A machine's control gear hangs over the operator in a box that leans 15 degrees toward him. Needed: the box without its door.

Positions are from the middle of the closed door's lower edge, depths from its face.
- Door: 600 x 420 mm, of 1.5 mm sheet, with a rim folded back 20 mm that laps over the box. Three hinges on the left side, with M4 screws at heights 55, 85, 195, 225, 335 and 365, 38.5 deep. A lock stop at the bottom middle, 23.5 deep.
- Gear: up to 92 mm high, on a plate 1.9 thick, held 10 mm off the back's outer face at (±255, 55) and (±255, 365). The door's screen reaches 46 mm in.
- Brackets behind: M6 at x = -234 and 196, heights 45 and 195, with spreading strips inside.
- Cables: a 48 mm hole below at x = 152, 70 deep; an M16 gland in the back at (281, 60).
- Door's check cord: an M4 screw through the top at x = 80, 45.5 deep. Earth wire: an M4 screw through the bottom at x = -180, 100 deep.
- Corners: inside each an angle, 20 x 20 mm and 130 long, of the same sheet, from 22.5 to 152.5 deep.

All together 22 kg; dusty workshop; 10 a year.

Depth comes first: 10 + 1.9 + 92 + 46 = 150 mm, and 10 more between relays and screen make 160. The walls are 145 mm deep and end 15 behind the door's face, so the door's rim laps over them by 5 mm.

The body is 595 x 415 mm outside, which leaves the door 1 mm of play all round. One sheet of 1.52 mm steel is laser-cut and its four walls are folded up, with a relief at each corner. An angle is spot-welded into each corner and ties the walls together. The corner seams are then welded shut and ground, against dust, and the box is powder-coated.

That alone does not keep dust out: the door's rim leaves a slot of 1 mm all round, and the cable hole is open between the cables. So a strip of soft closed-cell foam, 2 mm thick and 6 wide, is stuck round the outside of the walls after coating, from 18 to 24 mm deep. The closed door's rim ends 20 mm deep and pushes the strip's front edge back by 2 mm, a third of its width. The strip ends where the hinges' leaves on the box begin, and is notched round the lock stop, on which the rim rests. Inside the door, a strip would have to be cut away for the hinges' nuts, the earth wire and the check cord. Once the cables are in, sealing putty is pressed between them to fill their hole.

The model below is the folded sheet; the corner angles are drawn as a part of their own.

The box hangs forward. Its 22 kg pull each upper bracket screw with about 90 N, which the strips spread over the thin back.

Holes for hinges, stop and gear plate are sized for clinch nuts and standoffs, as 1.5 mm is too thin to tap. Plain holes take an earth screw and the door's check cord.

CAD program (FreeCAD, mm):

```python
"""Box body."""

import math
import FreeCAD as App
import Part
from FreeCAD import Vector

X, Y, Z = Vector(1, 0, 0), Vector(0, 1, 0), Vector(0, 0, 1)
SIDES = (-1, 1)
CLEAR = {3: 3.4, 4: 4.5, 5: 5.5, 6: 6.6, 8: 9, 10: 11}
CLINCH_HOLE = {4: 5.4, 6: 8.7}
STANDOFF_D = {4: 7.1}
SHEET = 1.52
EDGE_BREAK = 0.3  # on the cut edges that a hand meets
BOX_W = 600
BOX_H = 420
BOX_D = 160
DOOR_LIP = 20
BOX_FRONT, BOX_INSET = 15, SHEET + 1  # the door laps over the body with 1 of play, which a foam strip round the walls closes
LIP_SCREW = 9.5
LOCK_Y = DOOR_LIP + STANDOFF_D[4] / 2
HINGE_Y = (70, 210, 350)
KNUCKLE = 4
HINGE_SCREW = 15
HINGE_Z = -DOOR_LIP - KNUCKLE
HINGE_REACH = DOOR_LIP + KNUCKLE - LIP_SCREW
CORD_BEND = 18
CORD_ENDS = (40, BOX_H - SHEET, -LIP_SCREW), (80, BOX_H - BOX_INSET - SHEET, -LIP_SCREW - 2 * CORD_BEND)
BODY_EARTH = (-180, BOX_INSET + SHEET, -100)
GROMMET_AT, GROMMET_HOLE = (152, 70), 48  # filled with putty round the cables
FEED_AT, FEED_HOLE = (281, 60), 16.2  # the mains comes in through the back, by a gland M16 of its own
TILT_X = 215
TILT_HOLE = 19
TILT_SCREWS = (45, 195)
MOUNTING_SCREWS = [(a * 255, BOX_H / 2 + b * 155) for a in SIDES for b in SIDES]


def about(size, middle=0):
    return middle - size / 2, middle + size / 2


def block(x, y, z):
    """A block between the bounds x, y and z."""
    (x0, x1), (y0, y1), (z0, z1) = sorted(x), sorted(y), sorted(z)
    return Part.makeBox(x1 - x0, y1 - y0, z1 - z0, Vector(x0, y0, z0))


def holes(points, into, d, depth):
    return [Part.makeCylinder(d / 2, depth, Vector(*at), into) for at in points]


def flange(a, b, out, up, t, height):
    """A right-angle bend of inside radius t and its flange, along the sheet's edge from a to b on the outside of the bend."""
    a, b = Vector(*a), Vector(*b)

    def at(u, v):
        return a + out * u + up * v

    def middle(r):
        return at(r * math.sin(math.pi / 4), 2 * t - r * math.cos(math.pi / 4))

    section = Part.Wire([
        Part.Arc(at(0, 0), middle(2 * t), at(2 * t, 2 * t)).toShape(),
        Part.LineSegment(at(2 * t, 2 * t), at(2 * t, height)).toShape(),
        Part.LineSegment(at(2 * t, height), at(t, height)).toShape(),
        Part.LineSegment(at(t, height), at(t, 2 * t)).toShape(),
        Part.Arc(at(t, 2 * t), middle(t), at(0, t)).toShape(),
        Part.LineSegment(at(0, t), at(0, 0)).toShape(),
    ])
    return Part.Face(section).extrude(b - a)


def on(z, points):
    return [(x, y, z) for x, y in points]


def folded_tray(width, height, z, up, t, wall):
    """A sheet with its four edges folded up, and a relief at each corner."""
    a, b = width / 2 - 2 * t, height / 2 - 2 * t
    sheet = block((-a, a), about(2 * b, BOX_H / 2), (z, z + up.z * t))
    walls = []
    for s in SIDES:
        walls.append(flange((s * a, BOX_H / 2 - b + 0.5, z), (s * a, BOX_H / 2 + b - 0.5, z), X * s, up, t, wall))
        walls.append(flange((-a + 0.5, BOX_H / 2 + s * b, z), (a - 0.5, BOX_H / 2 + s * b, z), Y * s, up, t, wall))
        rise = (z + up.z * (2 * t + 1), z + up.z * wall)
        walls.append(block((s * width / 2, s * (width / 2 - t)), about(height - 2 * t - 0.6, BOX_H / 2), rise))
        walls.append(block(about(width - 2 * t - 0.6), (BOX_H / 2 + s * height / 2, BOX_H / 2 + s * (height / 2 - t)), rise))
    return sheet.multiFuse(walls).removeSplitter()


def break_rim(tray, z, size):
    return tray.makeChamfer(size, [e for e in tray.Edges if abs(e.CenterOfMass.z - z) < 0.01 and e.Length > 80])


BOX_LEAF_SCREWS = [(BOX_INSET - BOX_W / 2, y + s * HINGE_SCREW, HINGE_Z - HINGE_REACH) for y in HINGE_Y for s in SIDES]

box = folded_tray(BOX_W - 2 * BOX_INSET, BOX_H - 2 * BOX_INSET, -BOX_D, Z, SHEET, BOX_D - BOX_FRONT)
cuts = holes([(s * TILT_X - TILT_HOLE, y, -BOX_D) for s in SIDES for y in TILT_SCREWS], Z, CLEAR[6], SHEET)
cuts += holes(on(-BOX_D, MOUNTING_SCREWS), Z, STANDOFF_D[4], SHEET)
cuts += holes([(GROMMET_AT[0], BOX_INSET, -GROMMET_AT[1])], Y, GROMMET_HOLE, SHEET)
cuts += holes([(*FEED_AT, -BOX_D)], Z, FEED_HOLE, SHEET)
cuts += holes([(0, BOX_INSET, -LOCK_Y)], Y, STANDOFF_D[4], SHEET)
cuts += holes([BODY_EARTH], -Y, CLEAR[4], SHEET)
cuts += holes(CORD_ENDS[1:], Y, CLEAR[4], SHEET)
cuts += holes(BOX_LEAF_SCREWS, X, CLINCH_HOLE[4], SHEET)
box = box.cut(cuts).removeSplitter()
box = break_rim(box, -BOX_FRONT, EDGE_BREAK)

result = box
Part.show(result)
```
